A cup bracket is clamped to a slotted aluminium rail and must slide along it once its screws are slackened. This part is what the screws pull against inside the slot. Depths run from the rail's face.

- Slot: mouth 6.2 mm wide through lips 2 mm thick; then 10.6 mm wide down to 6.1 mm, narrowing at 45° to a floor at 8.7 mm.
- Two M5 screws, 12.5 mm apart along the rail, reach 8 mm deep.
- At the middle bracket of each rail, stop screws with 5.5 mm heads stand on the slot's floor, 36.75 mm either side of mid-position, their tops 5.7 mm deep. They must stop this part after 16 mm each way.
- It enters from the rail's end, hanging on its screws, and mustn't turn.
- 900 a year; damp workshop air.

One bar with both threads can't turn in the slot, and the two screws keep it in line with the bracket. It is sawn from S235 steel, drilled, tapped and zinc plated; steel because the M5 threads are only 5 mm long and are tightened again at each resetting.

- Width 10 mm: it slides in the 10.6 mm slot and bears 1.9 mm under each lip.
- Thickness 5 mm: it reaches from 2 to 7 mm deep and so overlaps the stop heads by 1.3 mm. A 3.5 mm bar could pass over them.
- Length 36 mm: this gives the 16 mm of travel each way, 32 mm in all, between the heads.
- The two lower long edges are bevelled by 1.2 mm. Square corners would foul the slot's sloping sides.

The part in FreeCAD (millimetres):

```python
"""Bracket nut. z = 0 is its top, which bears under the slot's lips, 2 mm below the rail's face."""

import FreeCAD as App
import Part
from FreeCAD import Vector

M5 = (5, 0.8, 4.2)
SLOT_PITCH = 12.5
NUT_WIDTH, NUT_THICK, NUT_BEVEL = 10, 5, 1.2
BRACKET_NUT = (36, SLOT_PITCH, M5)


def nut_bar(length, pitch, thread):
    x, y = -length / 2, NUT_WIDTH / 2
    profile = Part.makePolygon([
        Vector(x, -y, 0),
        Vector(x, -y, -NUT_THICK + NUT_BEVEL),
        Vector(x, -y + NUT_BEVEL, -NUT_THICK),
        Vector(x, y - NUT_BEVEL, -NUT_THICK),
        Vector(x, y, -NUT_THICK + NUT_BEVEL),
        Vector(x, y, 0),
        Vector(x, -y, 0),
    ])
    bar = Part.Face(profile).extrude(Vector(length, 0, 0))
    holes = [
        Part.makeCylinder(thread[0] / 2, NUT_THICK + 2, Vector(hx, 0, -NUT_THICK - 1))
        for hx in (-pitch / 2, pitch / 2)
    ]
    return bar.cut(holes)


result = nut_bar(*BRACKET_NUT)
Part.show(result)
```
